As a switchgear drawer slides home, something on its flat steel rear wall must push a safety shutter aside before the plug arrives.

Depths run rearward from that wall with the drawer home. Widths run from the driven edge of the shutter's slot when open, right positive.

- Shutter: from 38.5 to 45 deep. A spring moves it 30 left to close, and pushes with 14 N when open. Its slot is 39 wide and 10 high.
- A fixed wall behind it has a window from -39 to +3, also 10 high.
- The plug's noses reach 83 deep. The shutter must be open before they meet it.
- It must be shut once the drawer is withdrawn 95.
- A bare neutral bar starts at +10, 86.5 deep. Keep 9 clear.
- The drawer's wall is free for 15 on either side of the slot, and for 30 below it.
- 5,600 a year, indoors.

The shutter must move 30 sideways while the drawer moves straight, so the part is a flat blade with a sloping end. It is laser-cut from 2 mm galvanised sheet and folded once. The foot, 25 high, is spot-welded to the drawer's wall.

The blade is 36 wide, from -36 to 0. At its tip it enters the closed slot, whose driven edge waits at -30, and at full width it holds the shutter open. It stays 10 from the neutral bar.

The slope falls 51 in length over the 36 of width, so 30 of shutter travel takes 42.5 of drawer travel. On the way in, the shutter is fully open about 47 before home. The noses reach it at 83 - 38.5 = 44.5. On the way out it is shut at 93.

A radius of 10 eases the shoulder, and one of 2 blunts the tip. The 2 mm blade has 4 above and below it in the 10 mm slots.

The model, in CadQuery:

```python
"""Shutter cam. Spot-welded behind the drawer at plug height; its slope has opened the shutter before the plug's noses arrive.

x = 282 is the driven edge of the shutter's slot when open, y runs rearward from the drawer's wall, and z = 0 is the slot's mid-height.
"""

import cadquery as cq

PLATE = 2
FOOT = 24
CAM_SPAN = (246, 282)
CAM_SLOPE = (89, 140)

left, right = CAM_SPAN
straight, tip = CAM_SLOPE

# The bent sheet: a flat top with a foot folded down at y = 0
cam = (
    cq.Workplane("YZ", origin=(left, 0, 0))
    .polyline([
        (tip, PLATE / 2),
        (0, PLATE / 2),
        (0, -FOOT),
        (PLATE, -FOOT),
        (PLATE, -PLATE / 2),
        (tip, -PLATE / 2),
    ])
    .close()
    .extrude(right - left)
)
cam = (
    cam.edges("|X")
    .edges(cq.selectors.NearestToPointSelector(((left + right) / 2, PLATE, -PLATE / 2)))
    .fillet(PLATE)
)
cam = cam.edges("|X").edges("<Y").edges(">Z").fillet(2 * PLATE)

# The sloped outline, seen from above
slope = (
    cq.Workplane("XY", origin=(0, 0, -FOOT))
    .polyline([(left, 0), (right, 0), (right, straight), (left, tip)])
    .close()
    .extrude(FOOT + PLATE)
)
slope = slope.edges("|Z").edges(">X").edges(">Y").fillet(10)
slope = slope.edges("|Z").edges(">Y").fillet(2)

result = cam.intersect(slope)
```
